This pinion takes the power of the servo motor that swings a robot about its vertical axis. The motor's shaft end is 28 mm in diameter and 27.7 mm long, behind a 40 mm shoulder, with a key 8 mm wide that stands 3 mm proud; an M10 screw with a 34 mm washer closes it. The pinion meshes with an idler of 45 teeth, module 3, 28 mm wide, 20° pressure angle, at a centre distance of 97.5 mm. Motor and pinion go in together through a 76 mm hole. Peak torque is 60 N m, top speed 3,100 rpm, and the gears run in oil. Tooth flanks cannot be ground in this shop. Make 1,500 a year.

Twenty teeth follow from the centre distance: 2 × 97.5 / 3 − 45. At 20° pressure angle that is above the 17 where undercut begins, so the teeth need no profile shift. The outside diameter of 66 mm passes the 76 mm hole.

The tooth load is 60 / 0.030 = 2.0 kN over a 28 mm face. The steel is 16MnCr5: turned, hobbed and case-hardened, with the bore ground afterwards so that the teeth run true at 3,100 rpm. Each tooth is thinned by 0.1 mm for backlash.

At 28 mm the gear is 0.3 mm longer than the shaft end, so the washer bears on the gear and not on the shaft, and shoulder and washer clamp it between them. The keyway is 8 mm wide and leaves 0.3 mm above the key. It is centred under a tooth, but is wide enough to reach under the gaps on either side; 8.5 mm of metal remains between its corners and the root circle.

CAD program (build123d, mm):

```python
"""Swing pinion."""

import math
from typing import NamedTuple
from build123d import *

TIGHT = 0.02  # on a pressed diameter
EDGE_BREAK = 0.5  # on the milled edges that a hand meets
CENTRE = [(0, 0)]
CUT = Mode.SUBTRACT


def point(axis, spot, height):
    u, v = spot
    return Vector({"X": (height, u, v), "Y": (u, height, v), "Z": (u, v, height)}[axis])


def level(axis, height, spot=(0, 0)):
    plane = {"X": Plane.YZ, "Y": Plane.XZ, "Z": Plane.XY}[axis]
    return Plane(point(axis, spot, height), plane.x_dir, plane.z_dir)


def polar(radius, angle, about=(0, 0)):
    return (about[0] + radius * math.cos(math.radians(angle)), about[1] + radius * math.sin(math.radians(angle)))


def oblong(u0, u1, v0, v1, radius=0):
    return [(u0, v0, radius), (u1, v0, radius), (u1, v1, radius), (u0, v1, radius)]


def neighbours(corners):
    """Each corner, the directions to the corner before and the one after it, and its radius."""
    points = [Vector(*corner[:2]) for corner in corners]
    for k, here in enumerate(points):
        yield here, (points[k - 1] - here).normalized(), (points[(k + 1) % len(points)] - here).normalized(), (*corners[k], 0)[2]


def outline(corners):
    """The face inside corners (u, v) or (u, v, fillet radius)."""
    turns = []
    for here, back, ahead, radius in neighbours(corners):
        half = math.radians(back.get_angle(ahead)) / 2
        run, rise = radius / math.tan(half), radius / math.sin(half) - radius
        turns.append([here + back * run, here + (back + ahead).normalized() * rise, here + ahead * run] if radius else [here])
    sides = []
    for turn, following in zip(turns, turns[1:] + turns[:1]):
        if len(turn) == 3:
            sides.append(Edge.make_three_point_arc(*turn))
        if (following[0] - turn[-1]).length > 1e-6:
            sides.append(Edge.make_line(turn[-1], following[0]))
    return Face(Wire(sides))


def chamfered(profile, size=0.5):
    """An anticlockwise profile (radius, height) with its square outside corners broken."""
    broken = []
    for k, (here, back, ahead, _) in enumerate(neighbours(profile)):
        room = min(math.dist(profile[k][:2], profile[j][:2]) for j in (k - 1, (k + 1) % len(profile)))
        outside = here.X > 0 and ahead.cross(back).Z > 0.999 and room > 0.1
        broken += [(p.X, p.Y) for p in ([here + back * size, here + ahead * size] if outside else [here])]
    return broken


def stepped(outside, inside=(), start=0, chamfer=0.5):
    """The profile of a turned piece from its steps (diameter, height at which the step ends)."""
    def side(steps):
        heights = [start, *(height for _, height in steps)]
        return [(d / 2, z) for (d, high), low in zip(steps, heights) for z in (low, high)]
    return chamfered(side(outside) + side(inside or [(0, outside[-1][1])])[::-1], chamfer)


def prism(axis, sketch, start, end, radii=(0, 0)):
    """An extruded sketch or list of corners; radii: the fillets at its start and its end."""
    way = point(axis, (0, 0), 1 if end > start else -1)
    with BuildPart(mode=Mode.PRIVATE) as feature:
        extrude(level(axis, start) * (outline(sketch) if isinstance(sketch, list) else sketch), abs(end - start), dir=way)
        for radius, side in zip(radii, (0, -1)):
            if radius:
                fillet(feature.faces().sort_by(Axis((0, 0, 0), way))[side].edges(), radius)
    return feature.part


def rounds(axis, profile, spots):
    """A profile of (radius, height) or (radius, height, fillet), revolved at each spot."""
    across, way = point(axis, (1, 0), 0), point(axis, (0, 0), 1)
    body = Solid.revolve(Plane((0, 0, 0), across, across.cross(way)) * outline(profile), 360, Axis((0, 0, 0), way))
    return [Pos(point(axis, spot, 0)) * body for spot in spots]


def pad(axis, sketch, start, end, radii=(0, 0), mode=Mode.ADD):
    add(prism(axis, sketch, start, end, radii), mode=mode)


def turned(axis, profile, spots=CENTRE, mode=Mode.ADD):
    add(rounds(axis, profile, spots), mode=mode)


DRILL_POINT = 0.3  # length of a 118 degree point, in diameters
BREAKS = ("edge", "mouth")


def swept(cut):
    """The solids that a cut's tools sweep."""
    r, mouth = cut.d / 2, cut.start
    if cut.kind == "flat":
        return [prism(cut.axis, cut.spots, mouth, cut.end)]
    rim = [(r + cut.lead, mouth), (r, mouth + cut.way * cut.lead)] if cut.lead else [(r, mouth)]
    if cut.kind == "chamfer":
        return rounds(cut.axis, [(0, mouth), rim[0], (r + cut.lead - abs(cut.end - mouth), cut.end), (0, cut.end)], cut.spots)
    if cut.kind == "seat":
        return rounds(cut.axis, [(cut.inner / 2, mouth), *rim, (r, cut.end), (cut.inner / 2, cut.end)], cut.spots)
    d, end = cut.pilot
    step = [(d / 2, z) for z in dict.fromkeys((cut.end, end)) if d < cut.d]
    return rounds(cut.axis, [(0, mouth), *rim, (r, cut.end), *step, (0, end + cut.way * DRILL_POINT * d)], cut.spots)


def machine(cuts):
    if cuts:
        if solids := [solid for cut in cuts.values() if cut.kind not in BREAKS for solid in swept(cut)]:
            add(solids, mode=CUT)
        for cut in cuts.values():
            if cut.kind in BREAKS:
                border = level(cut.axis, cut.start) * outline(cut.spots).outer_wire()
                at_face = edges().filter_by_position(getattr(Axis, cut.axis), cut.start - 0.01, cut.start + 0.01)
                chamfer([edge for edge in at_face if border.distance_to(edge @ 0.5) < 0.1], EDGE_BREAK)


KEYS = {16: (5, 2), 19: (6, 2.5), 28: (8, 3), 100: (28, 6)}  # DIN 6885: width, and height over the shaft
KEY_ROOM = 0.3


def keyway(d, start, end):
    width, over = KEYS[d]
    pad("Z", oblong(0, d / 2 + over + KEY_ROOM, -width / 2, width / 2), start, end, mode=CUT)


class Gear(NamedTuple):
    """Teeth from z = 0 to width, one of them on +x."""
    module: float
    teeth: int
    width: float
    bore: float
    shift: float = 0
    angle: float = 20  # pressure angle
    thinned: float = 0.1  # off each tooth, for backlash

    @property
    def radius(self):
        return self.module * self.teeth / 2

    @property
    def outside(self):
        return self.module * (self.teeth + 2 + 2 * self.shift)


SWING_PINION, SWING_IDLER, CENTRE_GEAR = Gear(3, 20, 28, 28), Gear(3, 45, 28, 42), Gear(3, 87, 28, 156)
BEND_IDLER = Gear(2, 77, 16, 42)
IDLER_SHOULDER = 4


def gear_blank(gear):
    bearing_seat = [(38, IDLER_SHOULDER), (gear.bore - TIGHT / 2, gear.width)]  # a light press, with retaining compound
    bores = {SWING_IDLER: bearing_seat, BEND_IDLER: bearing_seat, CENTRE_GEAR: [(gear.bore, 17), (224, gear.width)]}
    return stepped([(gear.outside, gear.width)], bores.get(gear, [(gear.bore, gear.width)]))


def tooth_gaps(gear):
    """Cuts the involute gaps."""
    alpha = math.radians(gear.angle)
    base, root, tip = gear.radius * math.cos(alpha), gear.outside / 2 - 2.25 * gear.module, gear.outside / 2 + 0.1
    thickness = gear.module * (math.pi / 2 + 2 * gear.shift * math.tan(alpha)) - gear.thinned

    def flank(r, side):
        roll = math.acos(min(base / r, 1))
        half = math.degrees(thickness / (2 * gear.radius) + math.tan(alpha) - alpha - math.tan(roll) + roll)
        return polar(r, half if side > 0 else 360 / gear.teeth - half)

    foot = max(base, root)
    arcs = [(0, 0.1, 0.3), (0.3, 0.62, 1)] if gear.teeth < 20 else [(0, 0.45, 1)]  # in shares of the flank's height
    with BuildSketch(mode=Mode.PRIVATE) as gap:
        with BuildLine():
            for side in (1, -1):
                for shares in arcs:
                    ThreePointArc([flank(foot + share * (tip - foot), side) for share in shares])
                if foot > root:
                    Line(flank(root, side), flank(foot, side))
            Line(flank(root, 1), flank(root, -1))
            Polyline(flank(tip, 1), polar(tip + 1, 180 / gear.teeth), flank(tip, -1))
        make_face()
    cutter = Solid.extrude(gap.face(), (0, 0, gear.width))
    add([Rot(0, 0, 360 * k / gear.teeth) * cutter for k in range(gear.teeth)], mode=CUT)


gear = SWING_PINION
cuts = None

with BuildPart() as part:
    turned("Z", gear_blank(gear))
    if gear.bore in KEYS:
        keyway(gear.bore, 0, gear.width)
    machine(cuts)
    tooth_gaps(gear)

result = part.part
```
